- One of two hand latches that hold the dirt tray under a pool robot. Full, the tray weighs 41 N; each latch takes half.
- Datum: the axis of a 4 mm hinge pin, 98 mm long, that runs along the robot's side. A fixed bracket fills the middle 49.4 mm of the pin.
- The tray has two lips to catch, each from 35 to 50 mm off the latch's middle. Each has a downward bead, 1 mm wide, whose underside is 15.6 mm below the axis and 3.1 to 4.1 mm inboard of it.
- The latch must swing out by 92°, click shut, and open with wet fingers.
- Room: 99 mm along the side, 34.5 mm below the axis, and 15 mm outboard.
- Chlorinated water and grit; 100,000 a year.

The latch has to spring each time it clicks, for years in water, which suits acetal.

Two hooks, 10 mm wide and about 1.6 mm thick, reach under the lips. Each carries 41 / 4 = 10 N at 5.5 mm from its root, which gives about 13 MPa. A 0.8 mm bead on each hook snaps behind the lip's bead. If the hook alone bends, that strains it by 1.5 × 1.6 × 0.8 / 7.4² = 3.5%. Acetal takes this, while ABS would soon craze.

The plate is 98 mm wide and 2.3 mm thick, with knuckles at both ends of the pin that clear the bracket. Their 4.2 mm bores turn freely on it.

A grip 76 mm wide stands 9 mm proud, enough for several wet fingers. It is hollow behind, with thin ribs, so the thick shape doesn't sink as it cools. Side cores form the bores and the catches behind the beads.

The part in CadQuery (millimetres):

```python
"""Latch. In place on the +X side, about its pin's axis."""

import cadquery as cq

SEAM = 57
LATCH_X, LATCH_Z, LATCH_R, LATCH_W, LATCH_FOOT = 136.5, 69, 4.2, 98, 35
BRACKET_W = 50
LATCH_BORE = 4.2
LIP_Z = SEAM - 3.6
LIP_X = 134
HOOK_Y, HOOK_T, LATCH_SKIN = 38, 1.5, LATCH_R - 2.3


def drafted(oblong, *levels):
    """Feature: an outline lofted straight through levels of (height, growth)."""
    y0, y1, z0, z1, radius = oblong
    sections = []
    for height, grow in levels:
        section = cq.Sketch().rect(y1 - y0 + 2 * grow, z1 - z0 + 2 * grow)
        if radius:
            section = section.vertices().fillet(radius + grow).reset()
        sections.append(section.moved(cq.Location(cq.Vector((y0 + y1) / 2, (z0 + z1) / 2, height))))
    return cq.Workplane("YZ").placeSketch(*sections).loft(ruled=True)


GRIP, GRIP_RIBS, PLATE_RIBS = (-38, 38, LATCH_FOOT - LATCH_Z - 10, -14.5, 7), (25, 30), (40, 45)

foot, skin, half, knuckle = LATCH_FOOT - LATCH_Z, LATCH_SKIN, LATCH_W / 2, BRACKET_W / 2 + 0.1
hook_x, hook_z = LIP_X - LATCH_X, LIP_Z - LATCH_Z

latch = (
    cq.Workplane("YZ", origin=(skin, 0, 0))
    .moveTo(-half, foot)
    .rect(LATCH_W, LATCH_R - foot, centered=False)
    .extrude(LATCH_R - skin)
    .edges("|X and <Z")
    .fillet(4)
)
latch = latch.union(drafted(GRIP, (LATCH_R, 0), (LATCH_R + 7.5, -4), (LATCH_R + 9, -5.8)))

# the grip's hollow, with ribs at both ends
hollow = drafted(GRIP, (skin, -1.4), (LATCH_R + 6.7, -6.1))
for y in GRIP_RIBS:
    rib = drafted((y - 0.5, y + 0.5, foot + 1.5, 0, 0), (skin, 0), (LATCH_R + 7, 0.17))
    hollow = hollow.cut(rib).cut(rib.mirror("XZ"))
latch = latch.cut(hollow)

for y in PLATE_RIBS:
    rib = drafted((y - 0.5, y + 0.5, foot + 3, hook_z - 4.5, 0), (skin - 2, 0), (skin, 0.1))
    latch = latch.union(rib).union(rib.mirror("XZ"))

below = (
    cq.Workplane("XZ")
    .polyline([(-20, foot), (LATCH_R, foot), (20, foot + 2), (20, foot - 10), (-20, foot - 10)])
    .close()
    .extrude(half, both=True)
)
above = (
    cq.Workplane("XZ")
    .moveTo(-2, 0)
    .rect(LATCH_R + 3, LATCH_R + 1, centered=False)
    .extrude(half, both=True)
)
latch = latch.cut(below).cut(above)

# knuckles
knuckles = cq.Workplane("XZ", origin=(0, half, 0)).circle(LATCH_R).extrude(half - knuckle)
web = (
    cq.Workplane("XZ", origin=(0, half, 0))
    .moveTo(0, -LATCH_R)
    .rect(skin + 0.5, LATCH_R - 2, centered=False)
    .extrude(half - knuckle)
)
# the hook's bead snaps behind the tray's lip
hook = (
    cq.Workplane("XZ", origin=(0, half - 1, 0))
    .polyline([
        (skin + 0.5, hook_z), (hook_x - 1.75, hook_z), (hook_x - 2.6, hook_z + 0.8), (hook_x - 3.4, hook_z + 0.8),
        (hook_x - 4.8, hook_z - 0.8), (hook_x - 4.8, hook_z - HOOK_T + 0.2), (skin + 0.5, hook_z - HOOK_T - 0.1),
    ])
    .close()
    .extrude(half - 1 - HOOK_Y)
)
for feature in (knuckles, web, hook):
    latch = latch.union(feature).union(feature.mirror("XZ"))

gap = (
    cq.Workplane("YZ")
    .moveTo(-knuckle, -LATCH_R - 0.7)
    .rect(2 * knuckle, 2 * LATCH_R + 1.7, centered=False)
    .extrude(LATCH_R + 1, both=True)
)
bore = cq.Workplane("XZ").circle(LATCH_BORE / 2).extrude(half, both=True)

result = latch.cut(gap).cut(bore)
```
